This piece takes 300 A from two cable lugs in front of a steel panel to a busbar behind it. An insulating base will be moulded round it. Origin: the terminal's middle on the panel's front face; x across, y back, z up.

- Lugs: M8 threads at x=±11.2, z=1, facing forward, seat at y=-9, tightened to 10 N m. The lug bays reach out to x=±21.4.
- Busbar: 40 mm wide, upper face at z=-12, starting at y=24, with M6 threads at x=±11.2, y=34. Allow 1 mm of misalignment each way.
- Panel opening: 45.6 mm wide. Leave at least 2 mm of plastic at each side.
- Earthed M4 screws pass at x=±29. Keep 4 mm from their shanks.

A cable may pull with 351 N, forward or down. Air is at 40 °C. We use 6,000 a year.

The lugs need an upright face and the bar a flat one, so I bend one copper strip into an L and avoid a joint inside the plastic. At 6,000 a year a progressive die pays. The piece is then tinned.

The tongue is 40 × 3 mm: 300 / 120 = 2.5 A/mm². It ends at y=44, lapping the bar by 20 mm. Its 8 mm holes give the M6 bolts 1 mm of play each way.

The pad widens to 45 mm, so it runs 1.1 mm past the bays on each side and the plastic grips its ends. Clinched M8 nuts sit in 10.5 mm holes. These end only 1.75 mm above the bend, so they are drilled after bending and the lug seat stays flat.

The inside bend radius is 3 mm, one thickness. If the plastic gave no support, a forward pull would stress the bend to 351 × 11.5 / (40 × 3² / 6) = 67 MPa. A downward pull is worse: it acts 33 mm in front of the bar's end and would stress the tongue there to 351 × 33 / 60 = 193 MPa, where even half-hard copper may yield (180 MPa). So the base must bear the tongue from below, as far forward as the panel's front face; the lever is then 9 mm and the stress 53 MPa.

The part in CadQuery (millimetres):

```python
"""Terminal conductor. An upright pad with a clinched M8 nut for each lug, and a narrower tongue that leaves the base through its collar and is bolted to the bar."""

import cadquery as cq

CLINCH = {3: (4.2, 6.3, 1.5), 4: (5.4, 7.9, 2), 5: (6.4, 8.7, 2), 6: (8.7, 11, 4), 8: (10.5, 12.7, 5.5)}  # hole, body, height
BASE_BACK = 3
POLE_PITCH = 22.4
POLE_X = (-POLE_PITCH / 2, POLE_PITCH / 2)
STUD_Z = 1
SEAT_W, SEAT_LOW, SEAT_HIGH, SEAT_STEP = 45, -6, 11, 1  # the pad runs through the middle barrier and into both side walls
TONGUE_W, TONGUE_T, TONGUE_END, TONGUE_BOLT_Y, TONGUE_HOLE = 40, 3, 44, 34, 8  # its two M6 bolts have 1 of play each way
TONGUE_TOP = SEAT_LOW - TONGUE_T
SEAT_Y = -BASE_BACK - 2 * TONGUE_T

under, step = TONGUE_TOP - TONGUE_T, SEAT_LOW + SEAT_STEP
half = [(TONGUE_W / 2, step), (SEAT_W / 2, step + SEAT_STEP), (SEAT_W / 2, SEAT_HIGH)]

# The folded tongue; its inside bend radius is its thickness
tongue = (
    cq.Workplane("YZ")
    .moveTo(SEAT_Y, step)
    .lineTo(SEAT_Y, under + 2 * TONGUE_T)
    .tangentArcPoint((2 * TONGUE_T, -2 * TONGUE_T))
    .lineTo(TONGUE_END, under)
    .lineTo(TONGUE_END, TONGUE_TOP)
    .lineTo(SEAT_Y + 2 * TONGUE_T, TONGUE_TOP)
    .tangentArcPoint((-TONGUE_T, TONGUE_T))
    .lineTo(SEAT_Y + TONGUE_T, step)
    .close()
    .extrude(TONGUE_W / 2, both=True)
)

# The upright pad
pad = (
    cq.Workplane("XZ", origin=(0, SEAT_Y + TONGUE_T, 0))
    .polyline(half + [(-x, z) for x, z in reversed(half)])
    .close()
    .extrude(TONGUE_T)
)

# Holes for the clinched nuts and for the bolts to the bar
nut_holes = (
    cq.Workplane("XZ", origin=(0, SEAT_Y, 0))
    .pushPoints([(x, STUD_Z) for x in POLE_X])
    .circle(CLINCH[8][0] / 2)
    .extrude(-TONGUE_T)
)
bolt_holes = (
    cq.Workplane("XY", origin=(0, 0, TONGUE_TOP))
    .pushPoints([(x, TONGUE_BOLT_Y) for x in POLE_X])
    .circle(TONGUE_HOLE / 2)
    .extrude(-TONGUE_T)
)

result = tongue.union(pad).cut(nut_holes).cut(bolt_holes)
```
